The throwing head of a table tennis robot is a case in two halves, and this is the left one. Measure from the ball's path under the throwing wheel: x from the seam, y to the rear, z up. The 48 mm wheel turns 42 above the path, and balls up to 40.6 mm leave toward -y. The head turns by hand on a tube whose neck, 47.5 in diameter, lies between shoulders at y = 32 and 50.5. A ball plunger, 5 in diameter and 6 long, must point at the tube's notched ring at y = 29, radius 25.5. A sprung block under the ball, a plate 22 wide from y = -14 to 19.5 with its underside at z = -27.5, has a tab 20 wide and 11.5 high that reaches to x = 21, its top at z = -25, and sinks up to 3.5; its spring presses on the case's floor with 50 N. The right half has 6.4 spigots, 1.5 high, and 4.2 tapping screws reaching 11 past the seam, at (y, z) = (±19, 70.5), (-19, -32.5) and (23, -32.5). The motor stands in the right half under an arched cover that reaches 52 from the seam, and this half matches it. 5,000 a year.

Tube, block and plunger are trapped as the halves close, so their seats open toward the seam and the moulding comes out without slides. It is ABS with 2.5 walls.

A collar at the rear closes round the tube's neck with two lips, bored 47.75. Over both lips it is 18.15 long, between shoulders 18.5 apart, so the head turns freely with 0.35 of end play. The plunger sits in a blind 5.1 bore that opens toward the notches. Its boss runs on into the collar's front lip. If it ended 0.6 short of the lip, the bore would break out of the boss's rear side by 0.1, and the mould would need a fin of steel only 0.6 thick.

The block's tab runs in a slot that leaves it the full 3.5 to sink and stops it at the top. The draft raises the slot's floor by 0.1 at the tab's end, so the floor starts 0.1 lower. The lower rear screw stands at y = 24 instead of 23. At 23 the block's rear edge would land on the screw's boss after 2.6, and a boss cut back to clear it would keep less than 0.6 of wall round the spigot. At 24 the block passes it with 0.5 to spare. The right half's designer is asked to move that spigot, with its boss and the screw's hole and recess, to y = 24 as well, and to lower the slot's floor there by 0.1. Both moulds need the same place for the screw, or the halves don't close. The outlet is 45 wide and flares to 47 at the lip, so a ball that leaves slightly off line has room.

Four bosses have recesses for the spigots, which align the halves, and blind pilot holes for the screws, so no screw shows on this side. The flank carries an arched bulge that reaches 52 from the seam.

The part in build123d (millimetres):

```python
"""Left housing. It is drawn at positive x and mirrored at the end, so it lies at negative x."""

import functools
import math
from build123d import *

WALL = 2.5
DRAFT = 1
RIB_DRAFT = 0.6
PLAY = 0.25  # on the diameter of a moulded running fit
PILOT = {2.9: 2.3, 3.5: 2.8, 4.2: 3.3}  # cored holes for tapping screws
TILT_Y = -62
WHEEL_Y = -119
TUBE_NECK_D = 47.5
TUBE_FLANGE_D = 51.4
TUBE_STEPS = (4, 6.5, 25, 31, 36)  # forward of the axis: rear face, neck, detent ring, nose, end
HEAD_SIDE = [(31, -43), (36, 0), (26, 81)]  # right edge, seen from the front
HEAD_CORNER_R = (10, 60, 5)
HEAD_FRONT, HEAD_REAR = -29, (34.5, 30)  # the rear face at the bottom and at the top
HEAD_EDGE_R = 4
RING_R, RING_Y, LIP_R, LIP_Y, OUTLET_R = 36.5, -32, 25, -37, 22.5
LIP_BLEND_R = 2.5
OUTLET_FLARE = 1  # on the radius, at the lip
COLLAR_R = 33
BULGE = [(24, 25, 74), (52, 22, 66)]  # x, half width and top of the arch, at its root and at its end
BULGE_CHIN = [(35.5, 2), (52, 24)]
BULGE_EDGE_R = 3
HEAD_SCREWS = [(-19, 70.5), (19, 70.5), (-19, -32.5), (24, -32.5)]  # the last one's boss stands clear of the block as it sinks
HEAD_BOSS_D = 8.4
SPIGOT = (6.4, 1.5)
BLOCK_X, BLOCK_TOP, BLOCK_TAB = 11, -25, (21, 20)
BLOCK_TRAVEL = 3.5
SLOT_X = BLOCK_X + PLAY  # the slots' mouths centre the block
BLOCK_SKIRT = (1.6, 9)  # under the tabs, it keeps the block from rocking in its slots: thickness, height
DETENT_D = 5
DETENT_L = 6
DETENT_Y = 29


def tan(angle):
    return math.tan(math.radians(angle))


def drafted(sketch, start, end, angle=DRAFT, on=Plane.XY):
    """The sketch at the height start, drawn in by the draft angle toward the height end."""
    solids = []
    for face in sketch.faces():
        with BuildPart() as body:
            extrude(face, abs(end - start), dir=(0, 0, end - start))
            if angle:
                draft(body.faces().filter_by(lambda f: abs(f.normal_at().Z) < 0.5), Plane.XY, angle if end > start else -angle)
        solids.append(body.part.solid().moved(on.location * Pos(0, 0, start)))
    return Part(solids)


def posts(places, diameter, start, end, angle=RIB_DRAFT, on=Plane.XY):
    with BuildSketch() as circles:
        with Locations(*places):
            Circle(diameter / 2)
    return drafted(circles.sketch, start, end, angle, on)


def pins(places, diameter, start, end, on=Plane.XY):
    return posts(places, diameter, start, end, 0, on)


def outline(corners, radii=0):
    """A polygon with rounded corners: one radius for all, or one for each."""
    anticlockwise = sum(a[0] * b[1] - a[1] * b[0] for a, b in zip(corners, [*corners[1:], corners[0]])) > 0
    with BuildSketch() as shape:
        Polygon(*(corners if anticlockwise else corners[::-1]), align=None)
        for corner, radius in zip(corners, radii if isinstance(radii, (list, tuple)) else [radii] * len(corners)):
            if radius:
                fillet(shape.vertices().sort_by_distance((*corner, 0))[0], radius)
    return shape.sketch


def oblong(x0, x1, y0, y1, radius=0):
    return outline([(x0, y0), (x1, y0), (x1, y1), (x0, y1)], radius)


def turned(profile, axis=Axis.Z):
    """A solid of revolution from (radius, place along the axis), about z or y."""
    with BuildPart() as body:
        with BuildSketch(Plane.XZ if axis == Axis.Z else Plane.XY):
            Polygon(*profile, align=None)
        revolve(axis=axis)
    return body.part


@functools.cache
def head_body(inset):
    """The right half of the head's case."""
    (low_x, low), (wide_x, _), (top_x, top) = HEAD_SIDE
    corners = [(0, low + inset), (low_x - inset, low + inset + low_x * tan(DRAFT)), (wide_x - inset, 0), (top_x - 0.9 * inset, top - inset - top_x * tan(DRAFT)), (0, top - inset)]
    with BuildPart() as body:
        add(drafted(outline(corners, [0, *(r - inset for r in HEAD_CORNER_R), 0]), -60, 60, 0, Plane.XZ))
        split(bisect_by=Plane((0, HEAD_FRONT + inset, 0), z_dir=(-tan(DRAFT), 1, 0)))
        split(bisect_by=Plane((0, HEAD_REAR[0] - inset, low), z_dir=(-tan(DRAFT), -1, (HEAD_REAR[1] - HEAD_REAR[0]) / (top - low))))
        ends = body.faces().sort_by(Axis.Y)
        fillet([e for face in (ends[0], ends[-1]) for e in face.edges() if e.center().X > 0.1], HEAD_EDGE_R - inset)
    return body.part


@functools.cache
def bulge(inset):
    """The arch over the motor, and its twin on the left."""
    (root_x, root_z), (knee_x, knee_z) = BULGE_CHIN
    with BuildPart() as body:
        (x0, half0, top0), (x1, half1, top1) = BULGE
        for x in (x0 - 3 * inset, x1 - inset):
            part = (x - x0) / (x1 - x0)
            half, top = half0 + part * (half1 - half0) - inset, top0 + part * (top1 - top0) - inset
            with BuildSketch(Plane.YZ.offset(x)):
                with BuildLine():
                    arch = ThreePointArc((half, top - half), (0, top), (-half, top - half))
                    Polyline(arch @ 1, (-half, -30), (half, -30), arch @ 0)
                make_face()
        loft(ruled=True)
        split(bisect_by=Plane((root_x, 0, root_z), z_dir=(root_z - knee_z, 0, knee_x - root_x)).offset(inset))
        if inset < BULGE_EDGE_R - 1:
            faces = [body.faces().sort_by(Axis.X)[-1], body.faces().filter_by(lambda f: f.normal_at().X > 0.5 and f.normal_at().Z < -0.3)[0]]
            fillet([e for face in faces for e in face.edges() if e.bounding_box().size.Z > 1], BULGE_EDGE_R - inset)
    return body.part


SIDE_FACE = Plane((HEAD_SIDE[1][0], 0, 0), z_dir=(HEAD_SIDE[2][1] - HEAD_SIDE[2][0] * tan(DRAFT), 0, HEAD_SIDE[1][0] - HEAD_SIDE[2][0]))
TUBE_AT = TILT_Y - WHEEL_Y  # the tilt axis, behind the wheel
BLOCK_LOW = BLOCK_TOP - WALL


@functools.cache
def head_shell():
    """What the two halves share: case, outlet ring, collar on the tube, slot for the block and screw bosses."""
    rear, front, bearing = TUBE_AT - TUBE_STEPS[1] - 0.15, TUBE_AT - TUBE_STEPS[2] + 0.2, (TUBE_NECK_D + PLAY) / 2
    slot_y, slot_low = BLOCK_TAB[1] / 2 + 0.2, BLOCK_LOW - BLOCK_SKIRT[1] - BLOCK_TRAVEL - 0.1  # the draft takes 0.1 at the tab's end
    with BuildPart() as shell:
        add(head_body(0))
        add(turned([(0, HEAD_FRONT + 6), (RING_R - 5, HEAD_FRONT + 5), (RING_R, HEAD_FRONT + 3), (RING_R, RING_Y + 0.6), (RING_R - 0.8, RING_Y), (LIP_R + 0.6, RING_Y - 1), (LIP_R, LIP_Y + 0.5), (LIP_R - 0.6, LIP_Y), (0, LIP_Y - 1)], Axis.Y))
        fillet(shell.edges().filter_by(GeomType.CIRCLE).sort_by(lambda e: abs(e.arc_center.Y - RING_Y + 1))[0], LIP_BLEND_R)
        add(turned([(0, 20), (COLLAR_R, 20), (COLLAR_R, rear - 2), (COLLAR_R - 1.5, rear - 0.5), (bearing, rear), (0, rear)], Axis.Y))
        split(bisect_by=Plane.YZ)
        add(head_body(WALL), mode=Mode.SUBTRACT)
        add(turned([(0, HEAD_FRONT + 4), (RING_R - 3.2, HEAD_FRONT + 3.5), (RING_R - 3.2, RING_Y + WALL + 0.2), (OUTLET_R, RING_Y + WALL - 0.8), (OUTLET_R + OUTLET_FLARE, LIP_Y), (OUTLET_R + OUTLET_FLARE, LIP_Y - 2), (0, LIP_Y - 2)], Axis.Y), mode=Mode.SUBTRACT)
        add(turned([(0, 15), (COLLAR_R - WALL, 16), (COLLAR_R - WALL, front - 0.25), (bearing, front), (bearing, front + WALL), (COLLAR_R - WALL, front + WALL + 0.3), (COLLAR_R - WALL, rear - WALL - 0.5), (bearing, rear - WALL), (bearing, rear + 1), (0, rear + 1)], Axis.Y), mode=Mode.SUBTRACT)
        split(bisect_by=Plane.YZ)
        add(drafted(oblong(-slot_y - 2, slot_y + 2, slot_low - 2, BLOCK_TOP + 2.3, 1), HEAD_SIDE[1][0], SLOT_X, RIB_DRAFT, Plane.YZ) & head_body(1))
        add(drafted(oblong(-slot_y, slot_y, slot_low, BLOCK_TOP + 0.1), SLOT_X, HEAD_SIDE[1][0], RIB_DRAFT, Plane.YZ) & head_body(WALL - 0.2), mode=Mode.SUBTRACT)
        add(posts(HEAD_SCREWS, HEAD_BOSS_D + 0.6, HEAD_SIDE[1][0], 0, RIB_DRAFT, Plane.YZ) & head_body(1))
    return shell.part


DETENT_NOSE = TUBE_FLANGE_D / 2 + 0.05

with BuildPart() as housing:
    add(bulge(0))
    split(bisect_by=SIDE_FACE.offset(-1))
    add(head_shell())
    add(bulge(WALL).split(SIDE_FACE.offset(-WALL - 0.5)), mode=Mode.SUBTRACT)
    add(posts([(DETENT_Y, 0)], DETENT_D + 3.6, HEAD_SIDE[1][0], DETENT_NOSE + 0.3, RIB_DRAFT, Plane.YZ) & head_body(0.1))  # runs on into the collar's front lip
    add(pins([(DETENT_Y, 0)], DETENT_D + 0.1, 0, DETENT_NOSE + DETENT_L, Plane.YZ), mode=Mode.SUBTRACT)
    add(posts(HEAD_SCREWS, PILOT[4.2] + 0.15, 0, HEAD_SIDE[1][0], RIB_DRAFT, Plane.YZ) & head_body(WALL), mode=Mode.SUBTRACT)
    add(posts(HEAD_SCREWS, SPIGOT[0] + 0.1, 0, SPIGOT[1] + 0.2, 3, Plane.YZ), mode=Mode.SUBTRACT)
    mirror(about=Plane.YZ, mode=Mode.REPLACE)

result = housing.part
```
